A bearing's inner ring has to be locked to a plain 20 mm shaft, h6 to h9, by a separate part behind it. Measure from the ring's shoulder.

Behind the shoulder the ring carries a cam, 4 long, centred 0.75 off the shaft's axis. It is 24.7 across at the shoulder and 25.5 at its end. Your part goes over it, and a part turn in either direction must wedge ring and part on the shaft.

There is room for 16 mm behind the shoulder and 40 mm across, with anything that sticks out.

Fitters have a hammer, a drift just under 5 mm and a 3 mm hex key. The lock must not work loose, and should hold 1,000 N along the shaft. Dust and splashes. 20,000 a year.

The cam asks for a recess with the same 0.75 offset. It is 25.85 just inside its chamfered mouth, so the cam's 25.5 end slips in, and widens inward to match the undercut, which pulls collar and ring together. The clearance of 0.55 a side is used up after about 43 degrees either way, and the collar then wedges.

I turn it from free-cutting bar, 33 across and 13.5 wide, with the recess bored in offset jaws, and plate it with zinc. The wall round the recess is 2.4 at the recess's deep end, where it is widest. The bore is 20.05.

A blind hole of 5 takes the drift. Opposite it is an M6 thread for a cup-point screw, the size a 3 mm key fits, which bites the shaft and stops the collar unwinding. The 6.5 wall gives it about six turns, and the hole stays 1.4 clear of the recess. Hold at 1,000 N is to be tested.

CAD program (build123d, mm):

```python
"""Locking collar, built about the shaft's axis, Z. The ring's shoulder is at z = -13, and the collar runs back from it towards -Z."""

from math import radians, tan
from build123d import *

BORE = 20  # for an ISO 286 shaft h6 to h9
BORE_CHAMFER = 0.5
EDGE = 0.3
SHOULDER_Z = -13
CAM_D, CAM_L, CAM_OFFSET, CAM_UNDERCUT = 25.5, 4, 0.75, 0.4
CAM_SLIP, CAM_END_GAP = 0.15, 0.4
COLLAR_D, COLLAR_W, COLLAR_CHAMFER = 33, 13.5, 0.8
COLLAR_BORE = BORE + 0.05
SCREW_D = 6
SCREW_IN = 4.7
DRIFT_D, DRIFT_DEPTH = 5, 3
COLLAR_END_Z = SHOULDER_Z - COLLAR_W
SCREW_Z = COLLAR_END_Z + SCREW_IN
DRILL_POINT = 118


def drilled(d, depth):
    """A drilled hole from z = 0 along +Z, with the drill's point."""
    with BuildPart() as hole:
        with BuildSketch(Plane.XZ):
            Polygon((0, -1), (d / 2, -1), (d / 2, depth), (0, depth + d / 2 / tan(radians(DRILL_POINT / 2))), align=None)
        revolve(axis=Axis.Z)
    return hole.part


mouth, depth = CAM_D / 2 + CAM_SLIP, CAM_L + CAM_END_GAP
with BuildPart() as collar:
    with BuildSketch(Plane.XZ) as section:
        Polygon((COLLAR_BORE / 2, COLLAR_END_Z), (COLLAR_D / 2, COLLAR_END_Z), (COLLAR_D / 2, SHOULDER_Z), (COLLAR_BORE / 2, SHOULDER_Z), align=None)
        chamfer(section.vertices().sort_by_distance((COLLAR_D / 2, COLLAR_END_Z))[0], COLLAR_CHAMFER)
        chamfer(section.vertices().sort_by_distance((COLLAR_D / 2, SHOULDER_Z))[0], EDGE)
        chamfer(section.vertices().sort_by_distance((COLLAR_BORE / 2, COLLAR_END_Z))[0], BORE_CHAMFER)
    revolve(axis=Axis.Z)
    with Locations((CAM_OFFSET, 0, SHOULDER_Z)):  # the undercut recess for the cam
        Cone(mouth + CAM_UNDERCUT * depth / CAM_L, mouth, depth, align=(Align.CENTER, Align.CENTER, Align.MAX), mode=Mode.SUBTRACT)
    with Locations((CAM_OFFSET, 0, SHOULDER_Z)):
        Cone(mouth - EDGE, mouth + EDGE, 2 * EDGE, align=(Align.CENTER, Align.CENTER, Align.MAX), mode=Mode.SUBTRACT)
    with Locations(Plane.YZ.offset(COLLAR_D / 4) * Pos(0, SCREW_Z)):
        Cylinder(SCREW_D / 2, COLLAR_D / 2, mode=Mode.SUBTRACT)
    with Locations(Plane.YZ.offset(-COLLAR_D / 2) * Pos(0, SCREW_Z)):
        add(drilled(DRIFT_D, DRIFT_DEPTH), mode=Mode.SUBTRACT)

result = collar.part
```
